- First gear of a small toy's drive, fixed on the motor's shaft.
- Datum: the motor's front face. The shaft is 2 mm, knurled, and ends 9.4 mm out; the bearing boss round it ends at 1.6 mm.
- Drives an acetal gear of 42 teeth, module 0.5, 20 degrees, profile shift -0.3, at 13 mm centres. Its teeth lie from 1.8 to 3.6 mm out. The ratio is 4.2 to 1.
- Another gear's teeth pass 3.14 mm from the shaft's axis, from 6.7 to 9.1 mm out.
- 8,800 rpm unloaded; 1.9 N·mm at stall. Lightly greased, in a closed case.
- Must not slip on the shaft or need setting by eye.
- Yearly need: 400,000.

A ratio of 4.2 against 42 teeth means 10 teeth. So few would be deeply undercut, so the profile is shifted outward by 0.3, matching the mate. The tips then reach 3.15 mm radius, and 1.05 mm of wall is left between root and bore.

The teeth are 3 mm wide and start 0.2 mm clear of the motor's boss. They cannot run the shaft's full length, as the other gear passes at 3.14 mm. A plain 3.8 mm hub goes on instead and gives the press fit a length of 7.6 mm. The bore is 1.94 mm on the 2 mm knurl, with a lead-in.

The hub ends flush with the shaft's tip, so the press ram stops there and sets the height by itself. Tooth force at stall is only 1.9 / 2.5 = 0.76 N. I mould it in PA6, which wears better against acetal than acetal would.

CAD program (CadQuery, mm):

```python
"""Pinion. Its hub ends flush with the motor's shaft, on whose tip the ram stops.

z = 0 is the teeth's end toward the motor, 1.8 mm out from the motor's front face; z runs outward.
PLATE_Z and FIRST_Z are the heights of the motor's front face and of z = 0 in the gearbox.
"""

import math
import cadquery as cq

DEEP_DRAFT = 0.6
LEAD = 0.3
MODULE, BACKLASH, SHIFT = 0.5, 0.1, 0.3
PINION_T = 10
PLATE_Z = 19.3
FIRST_Z = 21.1
SMALL_W = 3
HUB_D = 3.8
TIGHT_D = 1.94


def step(start, length, angle):
    return start[0] + length * math.cos(math.radians(angle)), start[1] + length * math.sin(math.radians(angle))


MOTOR_SHAFT = 9.4


def tan(angle):
    return math.tan(math.radians(angle))


def peg(start, end, d, draft=DEEP_DRAFT):
    """A round boss, d across at its end and wider toward its start."""
    run = cq.Vector(end) - cq.Vector(start)
    return cq.Workplane(obj=cq.Solid.makeCone(d / 2 + run.Length * tan(draft), d / 2, run.Length, cq.Vector(start), run))


def spur(teeth, shift):
    """An involute gear's outline, 20 degrees, with a tooth on +x."""
    pitch = MODULE * teeth / 2
    base, tip, root = pitch * math.cos(math.radians(20)), pitch + MODULE * (1 + shift), pitch - MODULE * (1.25 - shift)
    start = max(base, root)

    def half(r):
        roll = math.acos(min(base / r, 1))
        thick = MODULE * (math.pi / 2 + 2 * shift * tan(20)) - BACKLASH / 2
        return math.degrees(thick / (2 * pitch) + tan(20) - math.radians(20) - math.tan(roll) + roll)

    outline = cq.Workplane("XY")
    for k in range(teeth):
        a = 360 * k / teeth
        rise, fall = [[step((0, 0), r, a + side * half(r)) for r in (start, (start + tip) / 2, tip)] for side in (-1, 1)]
        foot, heel = step((0, 0), root, a - half(start)), step((0, 0), root, a + half(start))
        outline = outline.lineTo(*foot) if k else outline.moveTo(*foot)
        if start > root:
            outline = outline.lineTo(*rise[0])
        outline = outline.threePointArc(rise[1], rise[2]).lineTo(*fall[2]).threePointArc(fall[1], fall[0])
        if start > root:
            outline = outline.lineTo(*heel)
    return outline.close()


gear = (
    spur(PINION_T, SHIFT)
    .extrude(SMALL_W)
    .union(peg((0, 0, 1), (0, 0, PLATE_Z + MOTOR_SHAFT - FIRST_Z), HUB_D))
    .cut(cq.Workplane("XY").circle(TIGHT_D / 2).extrude(20, both=True))
)

# The chamfer at the mouth of the bore
gear = gear.faces("<Z").edges(cq.selectors.NearestToPointSelector((0, 0, 0))).chamfer(LEAD)

result = gear
```
